- Guides a sliding test plate along y and holds it down. Datum: middle of the recess floor it lies on, in a stone 762 mm long.
- Recess: 158 mm wide, 40 mm deep; the plate runs just above.
- M16 cap screws at y = -160, 10, 180. A cross key, 22 mm wide, stands 7 mm out of the floor at y = 95.
- Two U-shaped bearings, 60 mm inside, wrap the rail from below at y = 296 and -276, with 0.1 mm total side play. Lift on one: 12.7 kN.
- Each sits in a block 140 × 88 mm that moves ±21 mm. Outward, this part must stop it dead at 21 mm; inward, a 20 mm thick buffer with a 52 mm slot at 16 mm.
- Oil drips on the centre line at y = 235 and -215, ±21 mm. It must reach both flanks, then drain from the wells through the rail's ends, below the rim of the moat round the stone, which stands 25 mm above the recess floor.
- 25 a year.

The bearings need a narrow neck and everything else a wide bar, so I mill both from one C45 bar, 157.8 × 39.6 mm. It fits the recess with 0.2 mm of play.

Each neck is 145 mm long: 88 for the block, 21 to the steel shoulder, 16 to the buffer and 20 for the buffer itself. It is 59.9 mm wide, ground, and 52 mm where the buffer sits astride it.

Lift bends the neck at its inner root. At full travel the stress is 12,700 × 101 / 11,900 mm³ = 108 MPa. Holes of 12 mm, reamed before the necks are cut, round off both root corners.

A gutter, 150 × 24 × 3 mm, on each neck catches the moving drip and spreads oil to both flanks. Two 16 mm holes through each end let the wells overflow. The keyway runs right across, so one milling pass cuts it. The screw heads sit in 18 mm counterbores, clear of the plate.

The part in OpenSCAD (millimetres):

```openscad
// Rail. Each neck has grooves for a buffer at its inner shoulder; its outer shoulder is a hard stop.

$fn = 96;
eps = 0.01;

FRONT = 0;
BACK = 180;
SIGNS = [1, -1];
M16_CLEAR = 17.5;  // clearance hole, ISO 273
M16_BORE = [26, 18];  // counterbore for an ISO 4762 head
STONE = 762;
RECESS_W = 158;
RAIL_W = RECESS_W - 0.2;  // the recess aligns the rail
RAIL_T = 39.6;
// spreads a jet's oil over both flanks of a neck
GUTTER_W = 24;
GUTTER_L = 150;
GUTTER_H = 3;
GUTTER_Y = 268;
// the wells overflow through the rail's ends, under the rim
SPILL_D = 16;
SPILL_X = 55;
SPILL_Z = 11;
SPILL_L = 45;
RAIL_BOLTS = [-170, 0, 170];
KEY_W = 22;
KEY_H = 14;
KEY_Y = 95;
KEY_PLAY = 0.2;
SADDLE_L = 88;
BEARING_GAP = 60;
PLAY = 0.1;
FREE_RUN = 16;
TRAVEL = 21;
BUFFER_T = 20;
BUFFER_GAP = 52;
ROOT_D = 12;  // reamed holes round off the roots of the necks, clear of the buffers
NECK_W = BEARING_GAP - PLAY;
NECK_L = BUFFER_T + FREE_RUN + SADDLE_L + TRAVEL;
PLATE_Y = 10;
GUIDE_Y = 286;

// distances from PLATE_Y
NECK_Y = GUIDE_Y + SADDLE_L / 2 + TRAVEL - NECK_L / 2;
BUFFER_Y = NECK_Y - (NECK_L - BUFFER_T) / 2;
ROOT_Y = NECK_Y - NECK_L / 2;

// A place on one side of a square, with its z axis pointing out.
module on_side(side, width, u, z) {
    rotate([0, 0, side])
        translate([u, -width / 2, z])
            rotate([90, 0, 0])
                children();
}

// The space on both sides of a neck.
module flanks(width, length) {
    difference() {
        square([RAIL_W + 2 * eps, length], center = true);
        square([width, length + 2 * eps], center = true);
    }
}

module profile() {
    difference() {
        square([RAIL_W, STONE], center = true);
        for (s = SIGNS) {
            translate([0, PLATE_Y + s * NECK_Y])
                flanks(NECK_W, NECK_L);
            translate([0, PLATE_Y + s * BUFFER_Y])
                flanks(BUFFER_GAP, BUFFER_T);
            for (k = SIGNS)
                translate([k * (BUFFER_GAP + ROOT_D) / 2, PLATE_Y + s * ROOT_Y])
                    circle(d = ROOT_D);
        }
    }
}

module key_slot() {
    width = KEY_W + KEY_PLAY;
    translate([-RAIL_W / 2 - eps, KEY_Y - width / 2, -eps])
        cube([RAIL_W + 2 * eps, width, KEY_H / 2 + KEY_PLAY + eps]);
}

module gutter() {
    translate([0, 0, -GUTTER_H])
        linear_extrude(GUTTER_H + eps)
            hull()
                for (s = SIGNS)
                    translate([0, s * (GUTTER_L - GUTTER_W) / 2])
                        circle(d = GUTTER_W);
}

module spill() {
    translate([0, 0, -SPILL_L])
        cylinder(d = SPILL_D, h = SPILL_L + eps);
}

module bolt_hole() {
    translate([0, 0, -RAIL_T - eps])
        cylinder(d = M16_CLEAR, h = RAIL_T + 2 * eps);
    translate([0, 0, -M16_BORE[1]])
        cylinder(d = M16_BORE[0], h = M16_BORE[1] + eps);
}

module rail() {
    difference() {
        linear_extrude(RAIL_T)
            profile();
        key_slot();
        for (s = SIGNS)
            translate([0, PLATE_Y + s * GUTTER_Y, RAIL_T])
                gutter();
        for (side = [FRONT, BACK], s = SIGNS)
            on_side(side, STONE, s * SPILL_X, SPILL_Z)
                spill();
        for (y = RAIL_BOLTS)
            translate([0, PLATE_Y + y, RAIL_T])
                bolt_hole();
    }
}

rail();
```
